The driver of a right-hand-drive bus sees the left mirror through the windscreen, so it hangs well ahead of its fixing. Design the arm.

Datum: x to the left from the middle, y rearward from the front axle, z from the road, in mm.
- Start: a steel foot plate, 92 x 48, with its outer face at x = 1,044, centred at y = -85, z = 2,440. It can be welded.
- Mirror head, 1.8 kg: its clamp has a 22 mm upright bore on the line x = 1,125, y = -860, from z = 2,400 down to 2,360.
- Kerb mirror, 0.6 kg: a 22 mm clamp on the same line, from z = 2,441 to 2,469.
- Both are pushed on from below and must be able to turn for adjustment.
- 3 g on rough roads; rain and salt.
- We build 50 buses a year.

Both clamps have a 22 mm bore, so one 22 x 3 steel tube can run from the foot to the mirrors. S355 bends cold and welds to the foot plate.

The arm leaves the body sideways, runs forward and up to z = 2,590, then drops to 2,360. The rise leaves a straight upright length for both clamps below the last bend. Both bends have a 44 mm radius, twice the diameter, so one bending tool makes them.

The mirrors' 2.4 kg at 775 mm, with the tube's own weight, give about 25 N m at the root of the long leg. At 3 g that is 75 N m, and 100 MPa in a section of 0.75 cm³.

Stiffness is the weak point. The tip gives about 1.3 mm for every 10 N, which puts the mirrors' natural frequency near 8 Hz. The image may shake on rough roads; if tests show that, the arm needs a brace. It is painted black after welding.

The part in OpenSCAD (millimetres):

```openscad
// Left mirror arm.

$fn = 96;
eps = 0.01;

CAGE_OUT = 1036;
SKIN = 2;
CANT_Z = 2390;
MIRROR_TUBE = [22, 3];  // diameter, wall

MIRROR_FOOT = [-85, CANT_Z + 50];
ARM_X = CAGE_OUT + SKIN + 6;
LEFT_MIRROR = [1125, -860, 2400];
BEND_R = 44;

left_mirror_points = [
    [ARM_X, MIRROR_FOOT[0], MIRROR_FOOT[1]],
    [LEFT_MIRROR[0] + 8, MIRROR_FOOT[0], MIRROR_FOOT[1]],
    [LEFT_MIRROR[0], LEFT_MIRROR[1], 2590],
    [LEFT_MIRROR[0], LEFT_MIRROR[1], LEFT_MIRROR[2] - 40]
];
side = [0, 0, 1];

function unit(v) = v / norm(v);

// v turned by angle a about the unit axis n
function turn(v, n, a) =
    v * cos(a) + cross(n, v) * sin(a) + n * ((n * v) * (1 - cos(a)));

// Stations [point, tangent, side] round one corner
function bend(before, corner, after, r, side) =
    let (
        u = unit(corner - before),
        v = unit(after - corner),
        n = unit(cross(u, v)),
        angle = acos(u * v),
        start = corner - u * (r * tan(angle / 2)),
        inward = cross(n, u),
        steps = ceil($fn * angle / 360)
    )
    [for (k = [0 : steps])
        let (a = angle * k / steps)
        [start + r * (inward - turn(inward, n, a)), turn(u, n, a), turn(side, n, a)]];

function bends(points, r, side, i = 1) =
    i == len(points) - 1 ? [] :
    let (b = bend(points[i - 1], points[i], points[i + 1], r, side))
    concat(b, bends(points, r, b[len(b) - 1][2], i + 1));

// Stations through the points, with a radius at each inner corner
function rounded_path(points, r, side) =
    let (
        b = bends(points, r, side),
        first = b[0],
        last = b[len(b) - 1]
    )
    concat(
        [[points[0], first[1], first[2]]],
        b,
        [[points[len(points) - 1], last[1], last[2]]]
    );

// Round bar along the path, longer by "over" at both ends
module rod(path, d, over = 0) {
    n = $fn;
    last = len(path) - 1;
    points = [
        for (k = [0 : last])
            let (
                t = path[k][1],
                x = path[k][2],
                y = cross(t, x),
                p = path[k][0] + t * (k == 0 ? -over : k == last ? over : 0)
            )
            for (i = [0 : n - 1])
                p + d / 2 * (x * cos(360 * i / n) + y * sin(360 * i / n))
    ];
    faces = concat(
        [[for (i = [0 : n - 1]) i]],
        [for (k = [0 : last - 1], i = [0 : n - 1])
            let (j = (i + 1) % n)
            [k * n + i, (k + 1) * n + i, (k + 1) * n + j, k * n + j]],
        [[for (i = [n - 1 : -1 : 0]) last * n + i]]
    );
    polyhedron(points = points, faces = faces, convexity = 6);
}

module pipe(path, d, wall) {
    difference() {
        rod(path, d);
        rod(path, d - 2 * wall, over = eps);
    }
}

pipe(rounded_path(left_mirror_points, BEND_R, side), MIRROR_TUBE[0], MIRROR_TUBE[1]);
```
